A hard-chromed rod of 39.86 mm slides 274 mm in and out of a robot's spring cylinder, and needs a guide in the cylinder's steel lid. The lid has a 46 mm bore, 71 mm long from its inner end to the seat of a wiper, with a 6 mm grease hole centred 65 mm from that inner end which must stay open. Side load is about 400 N from the cylinder's own weight, strokes are slow but go on for two shifts a day, and the guide must not work loose; 600 a year.

Slow strokes, grease and a chromed rod suit a plain bush in phosphor bronze, which wears before the rod does.

It is held by a press fit alone: 46.06 mm outside in the 46 mm bore. Pressing closes the inside by about 0.05 mm, so the bush is bored to 40 mm and ends with roughly 0.09 mm of play on the rod.

A long guide keeps the rod from tilting, but the grease hole begins 62 mm from the lid's inner end. At 60 mm the bush stops short of it and leaves an 11 mm chamber under the wiper, from which grease reaches the rod. The pressure is 400 / (40 x 60) = 0.17 MPa.

It is turned from tube and parted off. Chamfers of 0.8 mm outside lead it into the lid from either end, and 0.5 mm inside leads the rod.

The model, in FreeCAD:

```python
"""Guide bush."""

import FreeCAD as App
import Part
from FreeCAD import Vector

LEAD_IN = 0.8
PRESS = 0.06
GUIDE_BUSH = (40, 46, 60)


def half_section(profile):
    """The sketch of a round piece from points (diameter, z); a third number chamfers that corner."""
    points, corners = [Vector(p[0] / 2, 0, p[1]) for p in profile], []
    for k, p in enumerate(points):
        near = (points[k - 1], points[(k + 1) % len(points)])
        corners += [p + (q - p).normalize() * profile[k][2] for q in near] if len(profile[k]) > 2 else [p]
    return Part.Face(Part.makePolygon(corners + corners[:1]))


bore, d, length = GUIDE_BUSH
section = half_section([(bore, 0, 0.5), (d + PRESS, 0, LEAD_IN), (d + PRESS, length, LEAD_IN), (bore, length, 0.5)])
bush = section.revolve(Vector(0, 0, 0), Vector(0, 0, 1), 360)

result = bush
Part.show(result)
```
